- Carries the moving end of a cable chain beside a robot's travel plate, and trips the home switch.
- Datum: travel plate's underside z = 0, track centre x = 0.
- Travel plate: edge at x = -76; M3 screws come down through it at (-69, -22) and (-69, 6).
- Chain's spacer block: 30 × 20, stands on z = 0, centred at (-94, -8); M3 screws come down at x = -103 and -85.
- Home switch: inductive, 4 mm range on mild steel. At the end of travel its face lies at z = -4, under x -77.5 to -63.5, y 15 to 41.
- A rail block starts at x = -62.
- Chain load about 10 N; wet.
- One per robot, 40 robots a year.

One flat piece can be both bracket and switch flag, since both jobs lie just under the travel plate. It is laser-cut from 3 mm 304 stainless, which needs no coating in the wet.

At 3 mm thick its underside passes 1 mm above the switch. Stainless shortens an inductive switch's range, to roughly 0.7 of 4 mm, which still leaves room. Aluminium would cut it to less than half.

The bracket part is 47 × 44. The chain's 10 N acts 18 mm outside the plate's edge: 180 / (44 × 3² / 6) = 3 MPa, so thickness comes from thread and gap, not strength. All four holes are tapped M3, because every screw comes from above.

A finger 16 wide runs on to y = 50 and covers the whole switch face. The inner edge stops at x = -63, 1 mm from the rail block.

The part in CadQuery (millimetres):

```python
"""Chain arm. Drawn with its underside at z = 0; its top, z = 3 here, lies against the travel plate's underside."""

import cadquery as cq

TABLE_X = (-76, 106)
TRAY_X = -94
ARM_X, ARM_Y, ARM_T, ARM_FINGER = (-110, -63), (-30, 14), 3, (16, 50)  # the chain's arm; width and end of its finger
CHAIN_TONGUE = 20
CHAIN_HOLES = 18
TRAVEL_CHAIN_Y = -392
TRAVEL_CHAIN_LEGS = (442, 374)


def about(centre, points):
    return [(centre[0] + u, centre[1] + v) for u, v in points]


def both(size):
    return -size / 2, size / 2


def pad(x, y, z, radius):
    return (
        cq.Workplane("XY", origin=(x[0], y[0], z[0]))
        .box(x[1] - x[0], y[1] - y[0], z[1] - z[0], centered=False)
        .edges("|Z")
        .fillet(radius)
    )


TONGUE_HOLES = [(u, 0) for u in both(CHAIN_HOLES)]
TRAVEL_TONGUES = [(TRAY_X, TRAVEL_CHAIN_Y + leg + CHAIN_TONGUE / 2) for leg in TRAVEL_CHAIN_LEGS]  # the fixed end, then the moving one
ARM_CHAIN_SCREWS = about(TRAVEL_TONGUES[1], TONGUE_HOLES)
ARM_SCREWS = [(TABLE_X[0] + 7, y) for y in (ARM_Y[0] + 8, ARM_Y[1] - 8)]

arm = (
    pad(ARM_X, ARM_Y, (0, ARM_T), 3)
    .union(pad((ARM_X[1] - ARM_FINGER[0], ARM_X[1]), (ARM_Y[0], ARM_FINGER[1]), (0, ARM_T), 3))  # the home switch's flag
    .faces(">Z")
    .workplane(origin=(0, 0, ARM_T))
    .pushPoints(ARM_SCREWS + ARM_CHAIN_SCREWS)
    .hole(3)
)

result = arm
```
